- Shelf that carries a drone's flight controller above its power board.
- Datum: centre of the craft, x across, y lengthwise.
- Four hexagonal pillars, 5.5 mm across flats, stand under it at (±25, ±22.5). M3 button-head screws, 5.7 mm across the head, enter them from above.
- The controller's case, 44 x 85 mm, is taped on centrally. The screws must stay reachable with a key while it is in place.
- Standoffs of up to 5.5 mm diameter pass at (±26.5, ±48.4), and a lead climbs at x = 32.
- Bare solder joints lie 10 mm below.
- Load: at most 0.1 kg at 4 g, 4 N. Quantity: 500 a year.

With solder joints underneath I want an insulator, and 4 N asks for little strength. Phenolic sheet, 2 mm thick, is routed to shape without tooling.

The plate is 52 x 86 mm, so the taped case is backed over its whole length. Its ends stop at least 2.6 mm short of the standoffs, measured lengthwise.

The pillars stand at x = ±25, partly outside that width. Each therefore gets a round ear of 3.8 mm radius, which covers the hexagon's corners. This makes the deck 57.6 mm wide at the ears and still clear of the lead. A narrower pillar spacing would put the screws under the case. Here their heads just clear its sides and a key goes straight down.

Fillets of 1.5 mm join the ears to the edges. The holes are 3.2 mm.

CAD program (CadQuery, mm):

```python
"""Deck."""

import cadquery as cq

M3_CLEAR = 3.2
THIN_T = 2
STACK_PITCH = (50, 45)
STACK_EAR_R = 3.8
DECK_SIZE = (52, 86)


def square(a, b, centre=(0, 0)):
    return [(centre[0] + sx * a / 2, centre[1] + sy * b / 2) for sx in (-1, 1) for sy in (-1, 1)]


STACK_SCREWS = square(*STACK_PITCH)


def at_ear_root(edge):
    c = edge.Center()
    return abs(abs(c.x) - DECK_SIZE[0] / 2) < 0.01 and abs(abs(c.y) - STACK_PITCH[1] / 2) < STACK_EAR_R


ears = cq.Workplane("XY").pushPoints(STACK_SCREWS).circle(STACK_EAR_R).extrude(THIN_T)

plate = (
    cq.Workplane("XY")
    .rect(*DECK_SIZE)
    .extrude(THIN_T)
    .edges("|Z")
    .fillet(6)
    .union(ears)
    .edges("|Z")
    .filter(at_ear_root)
    .fillet(1.5)
    .faces(">Z")
    .workplane(origin=(0, 0, THIN_T))
    .pushPoints(STACK_SCREWS)
    .hole(M3_CLEAR)
)

result = plate
```
